- End contact for two AAA cells in line in a plastic trough; one at each end, 40,000 a year.
- Slot: 1 mm thick, 11 mm wide and 9.8 mm high, open at the top. The trough's 2 mm floor has an opening of 1 x 3.4 mm under it, against the slot's back face.
- In front of the slot stand two shoulders, 1 mm thick, with a 5.6 mm gap between them.
- Cell axis: 5.15 mm above the trough's floor, in the middle of the gap.
- Plus end: it must touch a nub 3.8 mm across that reaches at least 0.8 mm past the shoulders' front face. It must not touch the flat end of a reversed cell, which stops at that face.
- Minus end: a 4.2 mm coil spring is soldered on.
- Force: up to 6 N along the cell.
- A 1 mm lead is soldered on below the floor. The contact must not lift out with a cell.
- Dry rooms.

Slot and shoulder together are 2 mm deep. A 0.4 mm plate with a 1.1 mm pip fills 1.5 mm of that, so the pip ends 0.5 mm behind the shoulders' front face. The nub reaches it; a flat end doesn't.

The pip tapers from 6.4 mm to a flat of 4.2 mm. It clears the gap between the shoulders and gives the coil spring a seat of its own diameter, so one part serves both ends and needs one set of tools.

The material is mild steel DC01, blanked, tumbled and nickel plated: it solders well and costs little. It needn't be springy, because the coil does that work. The plate measures 10.8 x 9.5 mm and stays below the slot's top.

A 3 mm tag goes down through the floor. Once in place it is bent 45° under the trough, which holds the contact down. Its 1.5 mm hole takes the lead.

The part in OpenSCAD (millimetres):

```openscad
// Cell contact. A plate with a pip toward the cell, at +z. Its tag is bent over under the trough, which keeps it in.
//
// The origin is on the cell's axis, at the slot's back face; +y is up, and the trough's floor is at y = -5.15.

$fn = 96;
eps = 0.01;

CELL_D = 10.3;
STRIP_T = 0.4;
STRIP_R = 0.4;
CONTACT = [10.8, 9.5];
CONTACT_R = 0.5;
PIP_D = 4.2;
PIP_H = 1.1;
TAG_W = 3;
TAG_KNEE = 1.5;
TAG_L = 6;
TAG_BEND = 45;
TAG_HOLE = 1.5;

root = -CELL_D / 2;
knee = root - TAG_KNEE;
tip = [knee - TAG_L * cos(TAG_BEND), STRIP_T / 2 + TAG_L * sin(TAG_BEND)];
// half the strip's thickness, across the bent end and along the mitre at the knee
dy = STRIP_T / 2 * sin(TAG_BEND);
dz = STRIP_T / 2 * cos(TAG_BEND);
mitre = STRIP_T / 2 * tan(TAG_BEND / 2);

// the axis of the bend, in y and z
bend_axis = [knee + mitre + STRIP_R * tan(TAG_BEND / 2), STRIP_T + STRIP_R];
bend_steps = 12;

function bend_point(r, a) = bend_axis - r * [sin(a), cos(a)];

// The place of the hole in a contact's solder tag.
module tag(bend) {
    translate([0, knee, STRIP_T / 2])
        rotate([-bend, 0, 0])
            translate([0, TAG_W / 2 - TAG_L, 0])
                children();
}

module plate() {
    linear_extrude(STRIP_T)
        offset(r = CONTACT_R)
            offset(delta = -CONTACT_R)
                translate([-CONTACT[0] / 2, -CELL_D / 2])
                    square(CONTACT);
}

// The cone runs on below its base by eps.
module pip() {
    translate([0, 0, -eps])
        cylinder(h = PIP_H + eps, r1 = PIP_D / 2 + PIP_H + eps, r2 = PIP_D / 2);
}

module strip() {
    translate([-TAG_W / 2, 0, 0])
        rotate([90, 0, 90])
            linear_extrude(TAG_W)
                polygon(concat(
                    [[root + eps, 0]],
                    [for (i = [0 : bend_steps])
                        bend_point(STRIP_R + STRIP_T, TAG_BEND * i / bend_steps)],
                    [tip - [dy, dz], tip + [dy, dz]],
                    [for (i = [bend_steps : -1 : 0])
                        bend_point(STRIP_R, TAG_BEND * i / bend_steps)],
                    [[root + eps, STRIP_T]]
                ));
}

module hole() {
    tag(TAG_BEND)
        cylinder(h = STRIP_T + 2 * eps, d = TAG_HOLE, center = true);
}

difference() {
    union() {
        plate();
        translate([0, 0, STRIP_T]) pip();
        strip();
    }
    pip();
    hole();
}
```
